The exhaust duct of a vacuum pump is clamped to this part, which needs a KF40 flange to ISO 2861 facing up, 41 mm above a milled seat of 55 mm diameter on the oil case's roof. Below that seat, the roof has a 42 mm recess 1.5 mm deep for an O-ring of 2 mm cord, then an M36 × 1.5 thread down to 14 mm; underneath hangs a mist collector of 33 mm diameter with an M30 × 1 nipple 6 mm long, which must come out through the roof together with the port. Up to 15 L/s of air with oil mist and water vapour flows through at up to 0.3 bar, and yearly demand is 600.

Flange, collar and both threads share one axis, so the port is turned from 58 mm bar. Aluminium 6061-T6 cuts cleanly and stands damp, oily air bare.

The flange follows the standard: 55 mm outside, a 41.2 mm recess 2.5 mm deep and a 15° back for the clamp. A 54 mm collar bears on the roof outside the O-ring's recess. It squeezes the cord from 2 to 1.5 mm and steadies the port against the duct's sideways pull. A 4 mm relief under the collar lets it seat before the thread runs out.

The collector screws into the tail, inside the M36 thread. Between the two threads about 2 mm of wall remains. The bore above it is 29 mm, which leaves 2.3 mm at the relief. At 15 L/s the gas passes its 660 mm² at 23 m/s.

The model, in build123d:

```python
"""Exhaust port."""

import math
from build123d import *

BREAK = 0.3  # chamfer on the upper outer edges of flange and collar
PORT_SEAT = 139
KF_D = 55
KF_RECESS = 41.2
KF_DEPTH = 2.5
KF_RIM = 3
KF_TAPER = 15
KF_FACE = 180
NECK_D, NECK_R, FLARE_R = 42, 2, 5
NECK_BORE = 37
EXHAUST_THROAT = 29
EXHAUST_D = 54
EXHAUST_T = 4
EXHAUST_THREAD = 36
EXHAUST_TAIL = 15
MIST_THREAD = 30
MIST_TAP = 8
LEDGE = 20
DOWN = (Align.CENTER, Align.CENTER, Align.MAX)


def on(side, level, points):
    """Places on the face that looks toward side; points give the other two coordinates."""
    k = "XYZ".index(side[1])
    way = [(side[0] + "1" if i == k else 0) for i in range(3)]
    return [Plane((*p[:k], level, *p[k:]), z_dir=tuple(map(int, way))).location for p in points]


def holes(places, d, depth):
    with Locations(*places):
        Cylinder(d / 2, depth, align=DOWN, mode=Mode.SUBTRACT)


def turned(profile):
    """A solid of revolution about z from (diameter, z) corners; a third number rounds that corner."""
    with BuildPart() as piece:
        with BuildSketch(Plane.XZ):
            add(outline([(d / 2, *rest) for d, *rest in profile]))
        revolve(axis=Axis.Z)
    return piece.part


def outline(corners):
    """A polygon of (u, v) corners; a third number rounds that corner."""
    with BuildSketch() as shape:
        with BuildLine():
            Polyline(*[c[:2] for c in corners], close=True)
        make_face()
        for u, v, radius in (c for c in corners if len(c) == 3):
            fillet(shape.vertices().sort_by_distance((u, v, 0))[0], radius)
    return shape.sketch


def broken_rim(d, top):
    return [(d - 2 * BREAK, top), (d, top - BREAK)]


def kf_flange(face):
    back = face - KF_RIM - (KF_D - NECK_D) / 2 * math.tan(math.radians(KF_TAPER))
    return [*broken_rim(KF_D, face), (KF_D, face - KF_RIM), (NECK_D, back, NECK_R)]


def kf_bore(face, end, throat):
    return [(KF_RECESS, face), (KF_RECESS, face - KF_DEPTH), (NECK_BORE, face - KF_DEPTH), (NECK_BORE, face - LEDGE),
            (throat, face - LEDGE), (throat, end)]


EXHAUST_FACE = KF_FACE - PORT_SEAT
EXHAUST_STUB = [(EXHAUST_D, 0), (EXHAUST_THREAD, 0), (EXHAUST_THREAD, 1 - EXHAUST_TAIL), (EXHAUST_THREAD - 2, -EXHAUST_TAIL)]
EXHAUST_RELIEF = (33.6, -4, 4)


def ring_groove(d, z, width):
    add(turned([(d, z), (d + 8, z), (d + 8, z + width), (d, z + width)]), mode=Mode.SUBTRACT)


with BuildPart() as port:
    add(turned([*kf_flange(EXHAUST_FACE), (NECK_D, EXHAUST_T, FLARE_R), *broken_rim(EXHAUST_D, EXHAUST_T), *EXHAUST_STUB,
                *kf_bore(EXHAUST_FACE, -EXHAUST_TAIL, EXHAUST_THROAT)[::-1]]))
    ring_groove(*EXHAUST_RELIEF)
    holes(on("-Z", -EXHAUST_TAIL, [(0, 0)]), MIST_THREAD, MIST_TAP)

result = port.part
```
